Design the structural floor of a SCARA robot's outer arm. x runs from the tool shaft's axis to the elbow at 450 mm; height 0 is the spline nut's flange face.
- Spline nut from below: body 66 mm, six M5 on 75. Guide bushing at x 70: 28 mm, four M4 on 38.
- Elbow reducer plate from below: face +55, pilot 112, flange 138, twelve M6 on 125. Under it turns the reducer's 142 mm output ring. Inner arm's top at +13.
- Cable duct at +21: M8 at (301, 0) and (258, ±23.5), 34 mm cable hole at x 275, 5 mm dowels at (251, ±11).
- Motor plates, M6 at ±20 and ±54 about x 136.6 (+92) and x 220.4 (+69).
- Lift bridge at +116: M6 at (−45, ±38), (42, ±56), 5 mm dowels at (26, ±56).
- Hood at +116, M4 from below: (60, ±67), (230, ±87), (429, ±84).
- Roll pulley, 97.5 mm, underside +31.5. The small pulley that drives it, 42 mm, at x 220.4 and the same height.
- Nose cover at 0: M4 at (−38, ±35), (34, ±39), (103, 0).
- User panel's legs at +75: M4 at (346, ±54), (374, ±54).
- Earth lug at +74: M6 at (387.5, 0).
- Accessories, M4: underneath at +23, (80, ±59), (100, ±59), (195, ±68), (225, ±68); on the front at x −64, y ±6, +7 and +27.
- Loads: 20 kg tool, 7.5 kN lift stop, 220 N m elbow, 1,200 N belt pull.

600 a year.

Nearly everything here seats at a different height, so the tray is an open shell with bosses rising to each seat. Sand casting in A356 forms them in one piece, and little more than their faces and bores is milled.

The floor is 6 mm thick and the walls 6 to 7 mm. Two ribs, 24 mm high, run lengthwise from behind the nose to the elbow, and cross ribs tie them to the flanks. Round the elbow a tower of 160 mm outside diameter encloses the reducer's 146 mm well, with a 19 mm deck for the plate's M6 screws.

The bores for spline nut, bushing and elbow are milled in one set-up, because the guide rod binds if its axis isn't parallel to the shaft. The floor is milled 1 mm deeper under the roll pulley, which leaves it 1.5 mm clear. The bosses under the belt adjusters are 22 mm across, against 16 mm for the other motor plate screws.

CAD program (FreeCAD, mm):

```python
"""Tray. Heights are the robot's: the brief's height 0 is z = 443 here."""

import math
import FreeCAD as App
import Part
from FreeCAD import Vector

OUTER = 450
LEAD_IN = 0.5
CORE_R = 4
PITCH = {3: 0.5, 4: 0.7, 5: 0.8, 6: 1, 8: 1.25, 10: 1.5}
TAP_DRILL = {3: 2.5, 4: 3.3, 5: 4.2, 6: 5, 8: 6.8, 10: 8.5}
CLEAR = {3: 3.4, 4: 4.5, 5: 5.5, 6: 6.6, 8: 9, 10: 11}
CENTRE = [(0, 0)]


def ring(circle, count, first=0, x=0):
    """Places on a bolt circle."""
    turns = [math.radians(first + 360 * k / count) for k in range(count)]
    return [(x + circle / 2 * math.cos(t), circle / 2 * math.sin(t)) for t in turns]


def paired(*spots):
    """Each place with its mirror image across y = 0."""
    return [(x, side * y) for x, y in spots for side in ((-1, 1) if y else (1,))]


REDUCER_FLANGE = 7
REDUCER_CIRCLE = 125
REDUCER_SCREWS, EARTH_SCREW = ring(REDUCER_CIRCLE, 12, 15), [(REDUCER_CIRCLE / 2, 0)]
DECK_BORE = 112
DECK_HIGH = 26
WELL_D = 146
MARK_WIDE, MARK_LONG = 4, 6  # zero marks: a key of 4 slides into the slots of both links when a joint is at 0
ELBOW_DRIVE_Z = 491
FRAME_60 = dict(side=60, pilot=50, circle=70, screw=5, flange=7, shaft=14, reach=30)
POST_SCREWS = paired((149, 0), (192, 23.5))
POST_DOWELS = paired((199, 11))
WAY_X, WAY_D, DOWEL_D, DOWEL_LONG = 175, 34, 5, 14
GATE_RELIEF = (4, 14, 0.6)
ACCESSORY_THREAD = 8
HULL = [(-70, 0), (-68, 22), (-59, 42), (-39, 58), (0, 70), (62, 82), (150, 94), (252, 102), (350, 107), (450, 97), (494, 86), (517, 76), (533, 57), (539, 28), (540, 0)]
SEAM, TRAY_LOW, NOSE_LOW, COVER_LOW, TRAY_WALL, TRAY_FLOOR = 559, 468, 443, 416, 6, 474
SEAM_GAP = (1, 1.2)  # the shadow gap under the hood's rim: its width and height
TRAY_ROWS = [(COVER_LOW, -58, 519, 92, 0.06), (NOSE_LOW, -61, 524, 97, 0.06), (TRAY_LOW, -63, 528, 100, 0.06), (SEAM, -70, 540, 107, 0)]
TRAY_FLANK, TRAY_HEEL_R = (TRAY_LOW, -67, 528.5, 101, 0), 80  # the row that the upper flank runs down to, and the sole's round end at the elbow
CREASE = [(-70, 515), (195, 504), (225, 496), (270, 470), (540, 470)]  # x and height of the edge under which the flank leans in
NOSE_ROWS = [(COVER_LOW, 78, 26, 74), (TRAY_LOW, 84, 33, 84)]  # height, centre and radius of the rear end, half width ahead of the nose
NOSE_PAD_X, NOSE_PAD_HALF, NOSE_PAD_HOLES = -64, 13, [(y, z) for y in (-6, 6) for z in (450, 470)]
TRAY_RING_R, TRAY_RING_LOW, TRAY_POST_SEAT, TRAY_POST_PAD, TOWER_R = 77, 458, 464, 480, 80
UNDER_PADS, UNDER_PAD_LOW, UNDER_THREAD = [(80, 100, 59), (195, 225, 68)], 466, 6
UNDER_HOLES = paired(*[(x, y) for a, b, y in UNDER_PADS for x in (a, b)])
HOOD_SCREWS, HOOD_SCREW_SEAT, NOTCH_TOP, NOTCH_WIDE, SINK_D = paired((60, 67), (230, 87), (429, 84)), 540, 490, 10, 8
COVER_SCREWS = paired((-38, 35), (34, 39), (103, 0))
COVER_THREAD = 10
COVER_GATE_X = TRAY_ROWS[1][1] + 1
LEG_X = 360
LEG_SCREW_SPAN = 28
LEG_FOOT_Y = 54
ROD_X = 70
NUT_D = 66
NUT_FLANGE = 9
NUT_SCREWS = ring(75, 6, 30)
SCREW_SLEEVE_END = 29
NUT_THREAD = 14
BUSHING_D = 28
BUSHING_SCREWS = ring(38, 4, 45, ROD_X)
BRIDGE_SCREWS = paired((-45, 38), (42, 56))
BRIDGE_DOWELS = paired((26, 56))
BOSS_THREAD = 16
BRIDGE_SEAT = 8
SCREW_NUT_Z = SEAM + BRIDGE_SEAT - NUT_FLANGE
LIFT_BELT = 15
LIFT_MARGIN = 2.5
LIFT_X, ROLL_X = 136.6, 220.4  # centres for belts 425-5M and AT5-660
LIFT_WIDE = LIFT_BELT + 2 * LIFT_MARGIN
LIFT_PILOT = 2
LIFT_PULLEY_Z = SCREW_NUT_Z - SCREW_SLEEVE_END + LIFT_PILOT - LIFT_WIDE
PULLEY_FLOOR, PULLEY_ROOMS = TRAY_FLOOR - 1, [(103, [(0, 0)]), (50, [(ROLL_X, 0)])]  # the tray is milled under both roll pulleys, and round the belt
PLATE_THICK = 6
PLATE_SCREWS = paired((-20, 54), (20, 54))
LIFT_PLATE_Z, ROLL_PLATE_Z = LIFT_PULLEY_Z + FRAME_60["reach"] - PLATE_THICK, 512
TOWER_TOP = ELBOW_DRIVE_Z + DECK_HIGH
LEG_FEET = paired(*[(LEG_X + way * LEG_SCREW_SPAN / 2, LEG_FOOT_Y) for way in (-1, 1)])


def shifted(spots, x, way=1):
    return [(x + way * a, b) for a, b in spots]


def places(spots, z, down=False):
    """A place at each spot on the height z; its own z axis leaves the face."""
    turn = App.Rotation(Vector(0, 1, 0), 180 if down else 0)
    return [App.Placement(Vector(x, y, z), turn) for x, y in spots]


def girdle(circles, z=0):
    """The outline of a band round circles (x, y, r) that are listed against the clock."""
    discs = [(Vector(x, y, z), r) for x, y, r in circles]
    pairs = list(zip(discs, discs[1:] + discs[:1]))
    ways = []
    for (a, ra), (b, rb) in pairs:
        ways.append(math.atan2((b - a).y, (b - a).x) - math.acos((ra - rb) / (b - a).Length))
    edges = []
    for k, ((a, ra), (b, rb)) in enumerate(pairs):
        sweep = (ways[k] - ways[k - 1]) % math.tau
        start, middle, end = [Vector(math.cos(t), math.sin(t), 0) for t in (ways[k - 1], ways[k - 1] + sweep / 2, ways[k])]
        edges.append(Part.Arc(a + start * ra, a + middle * ra, a + end * ra).toShape())
        edges.append(Part.makeLine(a + end * ra, b + end * rb))
    return Part.Wire(edges)


def rounded(x0, x1, y0, y1, radius, z=0):
    """The outline of a rectangle with round corners."""
    y0, y1 = sorted((y0, y1))
    x0, x1, y0, y1 = x0 + radius, x1 - radius, y0 + radius, y1 - radius
    return girdle([(x0, y0, radius), (x1, y0, radius), (x1, y1, radius), (x0, y1, radius)], z)


def slab(outline, z0, z1):
    """An outline drawn at z = 0, made solid from z0 to z1."""
    return Part.Face(outline).extrude(Vector(0, 0, z1 - z0)).translated(Vector(0, 0, z0))


def across(points, half=300):
    """A side profile (x, z), drawn through from one side to the other."""
    corners = [Vector(x, -half, z) for x, z in points]
    return Part.Face(Part.makePolygon(corners + corners[:1])).extrude(Vector(0, 2 * half, 0))


def cylinders(d, z0, z1, spots=CENTRE):
    """An upright cylinder at each spot."""
    return [Part.makeCylinder(d / 2, z1 - z0, Vector(x, y, z0)) for x, y in spots]


def loft(*outlines):
    return Part.makeLoft(list(outlines), True, True)


def turned(profile, at):
    """A profile (radius, z), revolved about the z axis of each place."""
    points = [Vector(r, 0, z) for r, z in profile]
    tool = Part.Face(Part.makePolygon(points + points[:1])).revolve(Vector(0, 0, 0), Vector(0, 0, 1), 360)
    return [tool.transformed(place.toMatrix()) for place in at]


def lead_in(d, mouth, spots=CENTRE, lead=LEAD_IN):
    """The lead-in of a fitting bore whose mouth looks down."""
    return [Part.makeCone(d / 2 + lead, d / 2, lead, Vector(x, y, mouth)) for x, y in spots]


def drill_depth(size, thread):
    return thread + 2.5 * PITCH[size]


def tapped(size, thread, at):
    """A blind thread with its deeper drilled hole."""
    core, deep = TAP_DRILL[size] / 2, drill_depth(size, thread)
    return turned([(0, 2), (0, -deep - core * math.tan(math.radians(20))), (core, -deep), (core, -thread), (size / 2, -thread), (size / 2, 2)], at)


def dowelled(deep, at):
    """A blind H7 hole for a dowel, with its deeper drilled hole."""
    r, core = DOWEL_D / 2, DOWEL_D / 2 - 0.1
    return turned([(0, 2), (0, -deep - 1 - core * math.tan(math.radians(20))), (core, -deep - 1), (core, -deep), (r, -deep), (r, 2)], at)


def gate_relief(x, face):
    """Room in a seat for what is left of a cover's gate."""
    wide, long, deep = GATE_RELIEF
    reach = (long - wide) / 2
    return slab(girdle([(x, -reach, wide / 2), (x, reach, wide / 2)]), face, face + deep)


def notch(spot, wide):
    """A slot from a screw's place out through the wall."""
    x, y = spot
    return girdle([(x, y, wide / 2), (x, y + math.copysign(40, y), wide / 2)])


def zero_mark(spot, z0, z1):
    return slab(notch(spot, MARK_WIDE), z0, z1)


def facing(at, way):
    """A place whose z axis points along way."""
    return App.Placement(Vector(*at), App.Rotation(Vector(0, 0, 1), Vector(*way)))


ELBOW_MARK_Y = -TRAY_RING_R
KNEE = [(OUTER, 0)]
TRAY_DECK = ELBOW_DRIVE_Z + REDUCER_FLANGE
NOSE_PAD_THREADS = [facing((NOSE_PAD_X, y, z), (-1, 0, 0)) for y, z in NOSE_PAD_HOLES]
LIFT_BOSSES, ROLL_BOSSES = shifted(PLATE_SCREWS, LIFT_X), shifted(PLATE_SCREWS, ROLL_X)
TRAY_POST_SCREWS, TRAY_POST_DOWELS, TRAY_WAY = shifted(POST_SCREWS, OUTER, -1), shifted(POST_DOWELS, OUTER, -1), [(OUTER - WAY_X, 0)]
POST_SEAT_FROM, POST_SEAT_TO = 238, 316
HULL_RUNS = [math.fsum(math.dist(a, b) for a, b in zip(HULL[:k], HULL[1:])) for k in range(len(HULL))]
TRAY_RUNS = [a + (b - a) * k / 4 for a, b in zip(HULL_RUNS, HULL_RUNS[1:]) for k in range(4)] + HULL_RUNS[-1:]


def spline(points, runs, pace=1):
    """A smooth cubic that is at each point at its run; its speed is pace along y at the start and -pace at the end."""
    last = len(points) - 1
    steps = [b - a for a, b in zip(runs, runs[1:])]
    # the speeds at the points, for which the curvature has no jumps
    speeds, ratios = [Vector(0, pace, 0)], [0]
    for k in range(1, last):
        h, g = steps[k - 1], steps[k]
        pull = ((points[k] - points[k - 1]) * (g / h) + (points[k + 1] - points[k]) * (h / g)) * 3
        pivot = 2 * (h + g) - g * ratios[-1]
        speeds.append((pull - speeds[-1] * g) * (1 / pivot))
        ratios.append(h / pivot)
    speeds.append(Vector(0, -pace, 0))
    for k in range(last - 1, 0, -1):
        speeds[k] = speeds[k] - speeds[k + 1] * ratios[k]
    poles = [points[0], points[0] + speeds[0] * (steps[0] / 3)]
    for k in range(1, last):
        near = points[k] + speeds[k] * (steps[k] / 3)
        far = points[k + 1] - speeds[k + 1] * (steps[k] / 3)
        poles.append(near - (far - near) * (steps[k - 1] / steps[k]))
    poles += [points[-1] - speeds[-1] * (steps[-1] / 3), points[-1]]
    curve = Part.BSplineCurve()
    curve.buildFromPolesMultsKnots(poles, [4] + [1] * (last - 1) + [4], runs, False, 3)
    return curve


def both_sides(points, runs, pace=1):
    """A closed outline through the points of its half on +y."""
    there = spline(points, runs, pace)
    back = spline([Vector(p.x, -p.y, p.z) for p in points[::-1]], [runs[-1] - run for run in runs[::-1]], -pace)
    return Part.Wire([there.toShape(), back.toShape()])


def hull(z, front, rear, half, pinch=0, heel=0):
    """Points, runs and pace of the outer arm's outline, stretched to a row; heel is the radius about the elbow to which its rear corners are drawn in."""
    x0, x1, widest = HULL[0][0], HULL[-1][0], max(y for _, y in HULL)
    along = [(x - x0) / (x1 - x0) for x, _ in HULL]
    points = [Vector(front + t * (rear - front), y * half / widest * (1 - pinch * min(max((0.7 - t) / 0.4, 0), 1)), z) for t, (_, y) in zip(along, HULL)]
    elbow = Vector(OUTER, 0, z)
    points = [elbow + (p - elbow) * (heel / (p - elbow).Length) if heel and p.x > OUTER and (p - elbow).Length > heel else p for p in points]
    return points, HULL_RUNS, half / widest * (1 - pinch)


def tray_ribs():
    """Lines up the tray's flank, each from the sole over the crease to the seam."""
    rows = [hull(*TRAY_ROWS[2], TRAY_HEEL_R), hull(*TRAY_FLANK, TRAY_HEEL_R + 0.5), hull(*TRAY_ROWS[3])]
    curves = [spline(*row) for row in rows]
    ribs = []
    for run in TRAY_RUNS:
        sole, flank, seam = [curve.value(run) for curve in curves]
        (x0, z0), (x1, z1) = next(pair for pair in zip(CREASE, CREASE[1:]) if seam.x < pair[1][0] + 1)
        high = z0 + (z1 - z0) * (seam.x - x0) / (x1 - x0)
        ribs.append((sole, flank + (seam - flank) * ((high - TRAY_LOW) / (SEAM - TRAY_LOW)), seam))
    return ribs


TRAY_RIBS = tray_ribs()


def tray_inside(z, wall):
    """The tray's outline at a height, moved inward by a wall."""
    spans = [rib[:2] if z < rib[1].z else rib[1:] for rib in TRAY_RIBS]
    points = [a + (b - a) * ((z - a.z) / (b.z - a.z)) for a, b in spans]
    outline = spline(points, TRAY_RUNS).toShape()
    inner = [p + outline.tangentAt(run).cross(Vector(0, 0, wall)) for p, run in zip(points[::4], HULL_RUNS)]
    return both_sides(inner, HULL_RUNS, 0.8)


def nose_wedge(z):
    (z0, *low), (z1, *high) = NOSE_ROWS
    centre, radius, half = [a + (b - a) * (z - z0) / (z1 - z0) for a, b in zip(low, high)]
    return girdle([(-55, 0, half), (centre, 0, radius)], z)


def tray_skin():
    sole, seam = both_sides(*hull(*TRAY_ROWS[2], TRAY_HEEL_R)), both_sides(*hull(*TRAY_ROWS[3]))
    crease = both_sides([rib[1] for rib in TRAY_RIBS], TRAY_RUNS, 0.97)
    nose = loft(both_sides(*hull(*TRAY_ROWS[1])), sole)
    nose = nose.common(loft(nose_wedge(NOSE_LOW - 5), nose_wedge(TRAY_LOW + 1)))
    nose_pad = loft(rounded(NOSE_PAD_X, -50, -NOSE_PAD_HALF, NOSE_PAD_HALF, 2, NOSE_LOW), rounded(NOSE_PAD_X - 1, -50, -NOSE_PAD_HALF - 1, NOSE_PAD_HALF + 1, 2, 497))
    # the fairing swells toward the elbow
    fairing = loft(*[girdle([(278, 0, r - 24), (OUTER - 2, 0, r)], z) for z, r in ((TRAY_RING_LOW + 1, 68), (TRAY_LOW + 1, 77))])
    fairing = fairing.cut(across([(200, TRAY_POST_SEAT), (POST_SEAT_TO, TRAY_POST_SEAT), (375, TRAY_RING_LOW), (375, 400), (200, 400)]))
    parts = [nose, nose_pad, fairing]
    parts += cylinders(2 * TRAY_RING_R, TRAY_RING_LOW, TRAY_LOW + 1, KNEE)
    parts.append(across([(110, TRAY_LOW + 1), (110, 465), (POST_SEAT_FROM - 2, 459), (POST_SEAT_FROM - 2, TRAY_LOW + 1)], 5))  # keel rib
    for a, b, y in UNDER_PADS:
        for side in (-1, 1):
            parts.append(slab(girdle([(a, side * y, 9), (b, side * y, 9)]), UNDER_PAD_LOW, TRAY_LOW + 1))
    skin = loft(sole, crease, seam)
    for part in parts:
        skin = skin.fuse(part)
    return skin.removeSplitter()


def rib(long, high):
    """A rib on the tray's floor along x, with rounded roots."""
    half = [(9, TRAY_LOW), (9, TRAY_FLOOR), (3, TRAY_FLOOR), (2.5, TRAY_FLOOR + high)]
    points = [Vector(0, y, z) for y, z in half + [(-y, z) for y, z in half[::-1]]]
    body = Part.Face(Part.makePolygon(points + points[:1])).extrude(Vector(long, 0, 0))
    return body.makeFillet(3, [e for e in body.Edges if abs(abs(e.CenterOfMass.y) - 3) < 1e-4])


def tray_room():
    room = loft(tray_inside(TRAY_FLOOR, TRAY_WALL + 1), tray_inside(505, TRAY_WALL + 1), tray_inside(SEAM + 10, TRAY_WALL))
    room = room.makeFillet(CORE_R, [e for e in room.Edges if e.CenterOfMass.z < TRAY_FLOOR + 1])
    metal = cylinders(2 * TOWER_R, TRAY_LOW, TOWER_TOP, KNEE)  # tower round the elbow's reducer
    x = HOOD_SCREWS[-1][0]
    metal.append(Part.makeBox(560 - x, 240, TOWER_TOP - TRAY_LOW, Vector(x, -120, TRAY_LOW)))
    for side in (-1, 1):  # ribs and bosses
        metal.append(rib(305, 24).translated(Vector(95, side * 54, 0)))
        for x in (LIFT_BOSSES[2][0], LEG_FEET[0][0]):
            metal.append(rib(66, 28).rotated(Vector(0, 0, 0), Vector(0, 0, 1), side * 90).translated(Vector(x, side * 54, 0)))
        metal.append(slab(rounded(19, 66, side * 49, side * 120, 7), 520, SEAM))
        metal.append(slab(rounded(35, 66, side * 49, side * 120, 7), TRAY_LOW, 520))
        metal.append(slab(rounded(-90, BRIDGE_SCREWS[1][0] + 7, side * (BRIDGE_SCREWS[1][1] - 7), side * 90, 7), TRAY_LOW, SEAM))
        for a, b, y in UNDER_PADS:
            metal.append(slab(girdle([(a, side * y, 6), (b, side * y, 6)]), TRAY_LOW, TRAY_FLOOR + 4))
    for spot in HOOD_SCREWS[2:]:
        metal.append(slab(notch(spot, 17), TRAY_LOW, SEAM))
    for spot in HOOD_SCREWS[:2]:
        metal.append(slab(notch(spot, 18), TRAY_LOW, SEAM))
    for spots, z in ((LIFT_BOSSES, LIFT_PLATE_Z), (ROLL_BOSSES, ROLL_PLATE_Z)):
        metal += cylinders(16, TRAY_LOW, z, spots[:2])
        metal += cylinders(22, TRAY_LOW, z, spots[2:])  # wider under the eccentrics
    metal += cylinders(14, TRAY_LOW, TOWER_TOP + 1, LEG_FEET)
    metal.append(slab(rounded(POST_SEAT_FROM + 6, POST_SEAT_TO - 4, -34, 34, 10), TRAY_LOW, TRAY_POST_PAD))
    for part in metal:
        room = room.cut(part)
    bores = cylinders(NUT_D, NOSE_LOW - 10, TRAY_FLOOR + CORE_R)
    bores += cylinders(WAY_D, TRAY_RING_LOW - 10, TRAY_POST_PAD + 5, TRAY_WAY)
    bores += cylinders(DECK_BORE, TRAY_RING_LOW, TOWER_TOP + 1, KNEE)
    bores += cylinders(WELL_D, TRAY_RING_LOW - 10, TRAY_DECK, KNEE)
    for part in bores:
        room = room.fuse(part)
    return room.removeSplitter()


def seam_land():
    """The outline of the rim's top, on which the hood stands."""
    return tray_inside(SEAM, SEAM_GAP[0]).translated(Vector(0, 0, -SEAM))


def seam_gap():
    x0, x1, low, top = HULL[0][0] - 10, HULL[-1][0] + 10, SEAM - SEAM_GAP[1], SEAM + 1
    return Part.makeBox(x1 - x0, 240, top - low, Vector(x0, -120, low)).cut(slab(seam_land(), low, top))


tray = tray_skin().cut(tray_room())
tray = tray.cut(seam_gap())
tray = tray.cut(lead_in(WELL_D, TRAY_RING_LOW, KNEE))
tray = tray.cut(lead_in(DECK_BORE, TRAY_DECK, KNEE))
tray = tray.cut(zero_mark((OUTER, ELBOW_MARK_Y), TRAY_RING_LOW, TRAY_RING_LOW + MARK_LONG))
for d, spot in PULLEY_ROOMS:
    tray = tray.cut(cylinders(d, PULLEY_FLOOR, TRAY_POST_PAD, spot))
tray = tray.cut(cylinders(6, TRAY_DECK, TOWER_TOP + 1, shifted(REDUCER_SCREWS + EARTH_SCREW, OUTER, -1)))
tray = tray.cut(lead_in(NUT_D, NOSE_LOW))
tray = tray.cut(cylinders(BUSHING_D, NOSE_LOW, TRAY_FLOOR + 1, [(ROD_X, 0)]))
tray = tray.cut(lead_in(BUSHING_D, NOSE_LOW, [(ROD_X, 0)]))
tray = tray.cut(gate_relief(COVER_GATE_X, NOSE_LOW))
tray = tray.cut(tapped(5, NUT_THREAD, places(NUT_SCREWS, NOSE_LOW, True)))
tray = tray.cut(tapped(4, COVER_THREAD, places(BUSHING_SCREWS + COVER_SCREWS, NOSE_LOW, True)))
tray = tray.cut(tapped(4, UNDER_THREAD, places(UNDER_HOLES, UNDER_PAD_LOW, True)))
tray = tray.cut(tapped(4, ACCESSORY_THREAD, NOSE_PAD_THREADS))
tray = tray.cut(cylinders(CLEAR[8], TRAY_RING_LOW, TRAY_POST_PAD, TRAY_POST_SCREWS))
tray = tray.cut(tapped(6, BOSS_THREAD, places(BRIDGE_SCREWS, SEAM) + places(LIFT_BOSSES, LIFT_PLATE_Z) + places(ROLL_BOSSES, ROLL_PLATE_Z)))
tray = tray.cut(dowelled(DOWEL_LONG / 2, places(TRAY_POST_DOWELS, TRAY_POST_SEAT, True) + places(BRIDGE_DOWELS, SEAM)))
tray = tray.cut(tapped(4, COVER_THREAD, places(LEG_FEET, TOWER_TOP + 1)))
tray = tray.cut([slab(notch(spot, NOTCH_WIDE), TRAY_RING_LOW, NOTCH_TOP) for spot in HOOD_SCREWS[:4]])
tray = tray.cut(cylinders(SINK_D, TRAY_RING_LOW, HOOD_SCREW_SEAT, HOOD_SCREWS))
tray = tray.cut(cylinders(CLEAR[4], HOOD_SCREW_SEAT, SEAM, HOOD_SCREWS))

result = tray.removeSplitter()
Part.show(result)
```
